Under the nose of a radio-driven cooler hangs a small steering gearbox. This is its upper half, which holds the motor, the gear pins and the top of the steering shaft.

Depth runs down from the mounting face, and length forward from the shaft. The 10 mm shaft comes up from below, ends at depth 3 and must not go through. A hub bolted to it reaches up to depth 24.3. Gear pins stand at 32.5 (6 mm), 56.5 and 76 (3 mm); their gears start at depths 20.7, 14 and 8 and are 39.5, 32 and 26.7 mm across. The output gear is 51.8 mm across, from 28.4. The motor at 92.5 points up into a 34 mm hole in the body. It is 27.7 mm across, with a 10 mm boss and two M2.5 holes 17 apart. A cover meets the case at 22.5.

Four M4 rivet nuts wait at (28.2, ±31.8) and (70, ±26.3); the mounting face rests on their flanges, 1 mm below the body. The tunnel is 126 mm wide and reaches from 51 behind the shaft to 114 ahead. Torque reaches 5.5 N m. Spray from below. 2,000 a year.

Injection-moulded nylon 6 gives pin seats, shaft bearing and motor mount in one piece, and the steel shaft can run in it directly.

The shaft's boss has a blind 10.2 mm bore, 21.5 mm long. Its 2.5 mm floor keeps water out and stops the shaft at assembly. Slimmer bosses hold the three pins and end 0.3 mm short of each gear.

The steering load goes back into the body through the four screws. Their heads sit at the bottom of deep wells beside the case, on a 2.5 mm floor. That clamps the case close to the body, and a driver reaches them from below with the gearbox closed.

Left bare, the joint round the motor would let spray into the body: the case hangs 1 mm below the body, and the motor's 32.5 mm collar leaves 0.75 mm all round in the 34 mm hole. So a 3 mm butyl cord is laid round the foot of the collar, where the screws squeeze it into both gaps. A flat gasket would not do, as the case laps the hole's edge by only 0.6 mm at the motor end. Butyl gives way until the case rests on the rivet nuts, and sticks to both sides; a gearbox that has been out goes back with a new cord.

The outline tapers from a 30 mm radius at the output to 18 at the motor, which fits the tunnel. A lip locates the cover, and four ears take its screws.

CAD program (build123d, mm):

```python
"""Steering case, drawn upside down: z is the depth below the mounting face, and x runs forward from the shaft.
DRIVE is the rear wheels' gearbox, whose case shares this code; it is not built here."""

import itertools
import math
from collections import namedtuple
from build123d import *

AXLE_D = 10
DRAFT, BORE_DRAFT, LEAD_IN = 1, 0.6, 0.4
M4_HOLE = 4.8
ROD_D = 10
Motor = namedtuple("Motor", "d length boss_d boss_h shaft_d pinion_bore screw_d screw_pitch")
Gearbox = namedtuple("Gearbox", "stages motor pins shaft_d hub_r end_r ears wells")
MOTOR_550 = Motor(36, 57, 13, 4.5, 3.175, 3.15, 3, 25)  # RS-550 face: boss 13, two M3 at 25
MOTOR_380 = Motor(27.7, 38, 10, 2.5, 2.3, 2.28, 2.5, 17)  # RS-380 face: boss 10, two M2.5 at 17
DRIVE = Gearbox([(1.5, 12, 44), (1.25, 13, 39), (1, 13, 35), (0.8, 13, 34)], MOTOR_550, (8, 6, 6), AXLE_D, 29.5, 22.5, (0.1, 0.52, 0.94), ())
STEER = Gearbox([(1.25, 12, 40), (0.8, 12, 48), (0.6, 13, 52), (0.5, 14, 52)], MOTOR_380, (6, 3, 3), ROD_D, 8.5, 18, (0, 0.98), (0.26, 0.72))
CASE_WALL = 2.5
CASE_SPLIT = 22.5
CASE_LIP = 2
GEAR_ZS = (28.4, 20.7, 14, 8)
GEAR_PLAY = 0.3
PIN_FIT = 1.015
SLEEVE_Z = 24.3
BOSS_Z = SLEEVE_Z - GEAR_PLAY
EAR_R = 3.2
EAR_OUT = 4.5
EAR_H = 13
PILOT = 2.3
WELL_R, WELL_OUT, COLLAR_H = 4.6, 5.2, 8
SPIGOT_HOLE, SPIGOT_RIBS = 30, 6  # for the DRIVE case only


def slope(angle):
    return math.tan(math.radians(angle))


def polar(r, angle):
    return r * math.cos(math.radians(angle)), r * math.sin(math.radians(angle))


def inset(points, by):
    """The corners of a polygon whose sides have all moved inward."""
    turn = sum(p[0] * q[1] - q[0] * p[1] for p, q in zip(points, points[1:] + points[:1]))
    corners = [Vector(*p) for p in (points if turn > 0 else points[::-1])]
    moved = []
    for a, b, c in zip(corners[-1:] + corners[:-1], corners, corners[1:] + corners[:1]):
        m, n = (Vector(0, 0, 1).cross(side).normalized() for side in (b - a, c - b))
        moved.append(tuple(b + (m + n) * (by / (1 + m.dot(n))))[:2])
    return moved


def outline(points, by=0, radius=0, plane=Plane.XY):
    """A polygon as a sketch, moved inward and with round corners if wanted."""
    with BuildSketch(plane) as sketch:
        Polygon(*inset(list(points), by), align=None)
        if radius:
            fillet(sketch.vertices(), radius)
    return sketch.sketch


def turned(points, radius=0):
    """A solid turned about z from an outline (r, z)."""
    with BuildPart() as solid:
        revolve(outline(points, radius=radius, plane=Plane.XZ), Axis.Z)
    return solid.part


def post(r, z0, z1, angle=DRAFT):
    """A round boss or core pin that has radius r at z1 and grows toward z0."""
    return turned([(0, z0), (r + abs(z1 - z0) * slope(angle), z0), (r, z1), (0, z1)])


def bore_side(d, mouth, end):
    """The side of a moulded hole, from its lead-in to where it has diameter d."""
    r = d / 2 + abs(end - mouth) * slope(BORE_DRAFT)
    return [(r + LEAD_IN, mouth), (r, mouth + math.copysign(LEAD_IN, end - mouth)), (d / 2, end)]


def core_pin(d, mouth, end):
    return turned([(0, mouth), *bore_side(d, mouth, end), (0, end)])


def waisted(d, z0, z1):
    """A moulded through hole whose two pins meet in its middle, where it has diameter d."""
    middle = (z0 + z1) / 2
    return turned([(0, z0), *bore_side(d, z0, middle), *bore_side(d, z1, middle)[1::-1], (0, z1)])


def tapered(points, z0, z1, angle=DRAFT, by=0, radius=0):
    """An outline at z0 that narrows by the draft on its way to z1."""
    with BuildPart() as solid:
        extrude(outline(points, by, plane=Plane.XY.offset(z0)), z1 - z0, dir=(0, 0, 1))
        walls = [face for face in solid.faces() if abs(face.normal_at().Z) < 0.1]
        draft(walls, Plane((0, 0, z0), z_dir=(0, 0, z1 - z0)), angle)
        if radius:
            fillet([edge for edge in solid.edges() if abs((edge % 0).Z) > 0.5], radius)
    return solid.part


def rectangle(x0, x1, y0, y1):
    return [(x0, y0), (x1, y0), (x1, y1), (x0, y1)]


def centres(box):
    """Where the output, the three cluster gears and the motor lie along x."""
    return list(itertools.accumulate((module * (pinion + wheel) / 2 for module, pinion, wheel in box.stages), initial=0))


def collar_d(box):
    return math.ceil(box.motor.d + 4.4) - 0.5


def head_r(box):
    module, _, wheel = box.stages[0]
    return module * wheel / 2 + 5


def rim_points(box, fractions, out=0):
    """Points along both straight sides of a case, from the output to the motor."""
    length, drop = centres(box)[-1], head_r(box) - box.end_r
    lean = math.degrees(math.acos(drop / length))
    points = [Vector(*polar(head_r(box) - f * drop + out, lean)) + Vector(f * length, 0) for f in fractions]
    return [(point.X, side * point.Y) for point in points for side in (1, -1)]


def rim_places(box, fractions, out):
    """The same with y pointing away from the case."""
    return [Location((x, y, 0), 0 if y > 0 else 180) for x, y in rim_points(box, fractions, out)]


def case_form(box, z0, z1, by=0):
    """The case's outline at z0, moved inward, narrowing toward z1."""
    a, b, c, d = rim_points(box, (0, 1), -by)
    with BuildPart() as form:
        with BuildSketch(Plane.XY.offset(z0)):
            with BuildLine():
                ThreePointArc(a, (by - head_r(box), 0), b)
                Line(b, d)
                ThreePointArc(d, (centres(box)[-1] + box.end_r - by, 0), c)
                Line(c, a)
            make_face()
        extrude(amount=z1 - z0, dir=(0, 0, 1))
        draft([face for face in form.faces() if abs(face.normal_at().Z) < 0.1], Plane((0, 0, z0), z_dir=(0, 0, z1 - z0)), DRAFT)
    return form.part


def axle_spigot():
    """For the DRIVE case only: a ribbed sleeve round the rear axle. The steering case has none."""
    r, boss_r = SPIGOT_HOLE / 2 - 0.1 - COLLAR_H * slope(DRAFT), AXLE_D / 2 + 2.5
    with BuildPart() as spigot:
        add(post(r, 0, -COLLAR_H))
        chamfer(spigot.edges().sort_by(Axis.Z)[0], LEAD_IN)
        add(post(r - 2, -COLLAR_H, 0), mode=Mode.SUBTRACT)
        add(post(boss_r, 0, -COLLAR_H))
        with PolarLocations(0, SPIGOT_RIBS):
            add(tapered(rectangle(boss_r - 1, r - 1, -0.8, 0.8), 0, 1 - COLLAR_H))
    return spigot.part


box = STEER

*gear_xs, motor_x = centres(box)
motor, lip_z = box.motor, CASE_SPLIT + CASE_LIP
with BuildPart() as case:
    add(case_form(box, CASE_SPLIT, 0))
    add(case_form(box, CASE_SPLIT, lip_z, CASE_WALL / 2 + 0.1))
    with Locations(*rim_places(box, box.ears, EAR_OUT)):
        add(post(EAR_R - 0.2, CASE_SPLIT, CASE_SPLIT - EAR_H))
        add(tapered(rectangle(-1.2, 1.2, -EAR_OUT - 1.5, 0), CASE_SPLIT, CASE_SPLIT - EAR_H))
        add(core_pin(PILOT - 0.1, CASE_SPLIT, CASE_SPLIT - EAR_H + 2), mode=Mode.SUBTRACT)
    for place in rim_places(box, box.wells, WELL_OUT):
        with Locations(place):
            add(post(WELL_R + 1.8, CASE_SPLIT, 0))
            add(post(WELL_R, CASE_SPLIT, CASE_WALL), mode=Mode.SUBTRACT)
            Cylinder(M4_HOLE / 2, 10, mode=Mode.SUBTRACT)
    add(case_form(box, lip_z, CASE_WALL, CASE_WALL), mode=Mode.SUBTRACT)
    # bosses for the gear pins and the output's shaft
    for x, z, d in zip(gear_xs[1:], GEAR_ZS[1:], box.pins):
        with Locations((x, 0, 0)):
            add(post(d / 2 + 2, CASE_WALL, z - GEAR_PLAY))
            add(core_pin(d * PIN_FIT, z - GEAR_PLAY, CASE_WALL), mode=Mode.SUBTRACT)
    add(post(box.shaft_d / 2 + 2.8, CASE_WALL, BOSS_Z))
    if box is DRIVE:
        add(axle_spigot())
    add(waisted(AXLE_D + 0.2, -COLLAR_H, BOSS_Z) if box is DRIVE else core_pin(ROD_D + 0.2, BOSS_Z, CASE_WALL), mode=Mode.SUBTRACT)
    # motor seat; its collar enters the body's hole with 0.75 to spare all round, and the M4 screws take the reaction
    # a 3 mm butyl cord, laid round the collar's foot at assembly, seals this gap and the 1 mm under the body
    with Locations((motor_x, 0, 0)):
        add(post(collar_d(box) / 2 - COLLAR_H * slope(DRAFT), 0, -COLLAR_H))
        add(post(motor.d / 2 + 0.1, -COLLAR_H, 0), mode=Mode.SUBTRACT)
        Cylinder(motor.boss_d / 2 + 0.05, 10, mode=Mode.SUBTRACT)
        with GridLocations(0, motor.screw_pitch, 1, 2):
            Cylinder(motor.screw_d / 2 + 0.1, 10, mode=Mode.SUBTRACT)

result = case.part
```
